Ninety thousand a year of these connect an oven's wires to a board that plugs in from the front. Datum: the screw's axis on the outer face of a plastic rear wall; sizes in mm.
- Outside: an M3 screw with a 7 square washer clamps the wire against a brass insert, whose 6.4 head is flush with the wall. Ribs leave a bay 7.9 wide.
- Through the wall, 6.5 thick: a slot 5.6 x 1.0, centred 8.8 to one side of the screw and 2 up, its long side in line with that 8.8. Its mouth is eased for 1.8.
- Inside: a board 1.6 thick, its middle plane 8.8 from the screw and square to the slot's long side. Its rear edge stops 7.2 in from the outer face. The next obstacle is 33 in.

It carries 4.5 A, must press on each board face with 2 to 6 N, and must stay put when the screw is out.

One strip of 0.8 mm phosphor bronze can be conductor, spring and screw pad at once, and at 90,000 a year a progressive die pays.

The tines lie flat in the strip and spread within its plane, so the die sets the contact gap and no bend disturbs it. The gap is 0.8 mm, and the board opens each tine by 0.4 mm. A tine is 16.5 mm long and tapers from 1.4 to 0.9 mm, which spreads the bending: about 3 N, at 189 MPa in the root. The gap between the tines ends 6 mm in, so the board's edge never touches bottom.

The 7.4 mm pad lies on the insert's head, so the screw clamps metal on metal. A single bend, with a radius three times the strip, turns the strip into the slot. There two pairs of barbs, 0.3 mm proud, bite into the slot's ends and hold the terminal without its screw. Nickel protects it.

The model, in CadQuery:

```python
"""Terminal. Pressed into the case by its barbed tang; its fork grips both faces of a board"""

import math

import cadquery as cq

BOARD_T = 1.6
TERMINAL_X = 17
STRIP = 0.8
BEND_R = 2.4
CORNER_R = 0.4
PAD = 7.4
PAD_HOLE = 3.4
FORK_W = 5.6
FORK_Y = 2
BEND_Y = FORK_Y - STRIP / 2 - BEND_R
TANG_BARBS, TANG_BARB, TANG_BARB_L = (3, 4.8), 0.3, 1.3
TINE_AT, TINE_L, TINE_ROOT, TINE_NECK, CREST_L = 7.4, 16.5, 1.4, 0.9, 3.5
FORK_GAP = 0.8  # free; a board spreads each tine by 0.4, which presses with 3 N
SPACER_L = 50
SIDE_X = SPACER_L / 2 + BOARD_T
FORK_X = SIDE_X - BOARD_T / 2 - TERMINAL_X


def pad_outline():
    """The screw pad and its arm, as far as the fork's bend."""
    near, far, relief = FORK_X - FORK_W / 2, FORK_X + FORK_W / 2, BEND_Y - STRIP
    return cq.Workplane("XY").polyline([
        (-PAD / 2, -PAD / 2), (far, -PAD / 2), (far, BEND_Y), (near, BEND_Y), (near, relief), (PAD / 2, relief),
        (PAD / 2, PAD / 2), (-PAD / 2, PAD / 2),
    ]).close()


def fork_outline():
    """Barbed tang and two tapered tines; y counts from the pad's underside."""
    edge, crest = FORK_W / 2, TINE_AT + TINE_L
    root, neck = edge - TINE_ROOT, edge - TINE_NECK
    barbs = [p for y in TANG_BARBS for p in ((edge, y), (edge + TANG_BARB, y), (edge, y + TANG_BARB_L))]
    mid = root * math.sqrt(0.5)
    return (
        cq.Workplane(cq.Plane((FORK_X, FORK_Y, 0), (1, 0, 0), (0, 1, 0)))
        .polyline([(0, BEND_R), (edge, BEND_R), *barbs, (edge, crest + CREST_L), (neck, crest + CREST_L)])
        .threePointArc((FORK_GAP / 2, crest), (neck, crest - CREST_L))
        .lineTo(root, TINE_AT)
        .threePointArc((mid, TINE_AT - mid), (0, TINE_AT - root))
        .mirrorY()
    )


pad = (
    pad_outline()
    .extrude(STRIP)
    .edges("|Z")
    .filter(lambda e: abs(e.Center().y - BEND_Y) > CORNER_R)
    .fillet(CORNER_R)
    .faces(">Z")
    .workplane(origin=(0, 0, 0))
    .hole(PAD_HOLE)
)

bend_plane = cq.Workplane("YZ", origin=(FORK_X, BEND_Y, -BEND_R))
bend = (
    bend_plane.circle(BEND_R + STRIP)
    .circle(BEND_R)
    .extrude(FORK_W / 2, both=True)
    .intersect(
        cq.Workplane("YZ", origin=(FORK_X, BEND_Y, -BEND_R))
        .rect(PAD, PAD, centered=False)
        .extrude(FORK_W / 2, both=True)
    )
)

fork = fork_outline().extrude(STRIP / 2, both=True)

result = pad.union(bend).union(fork)
```
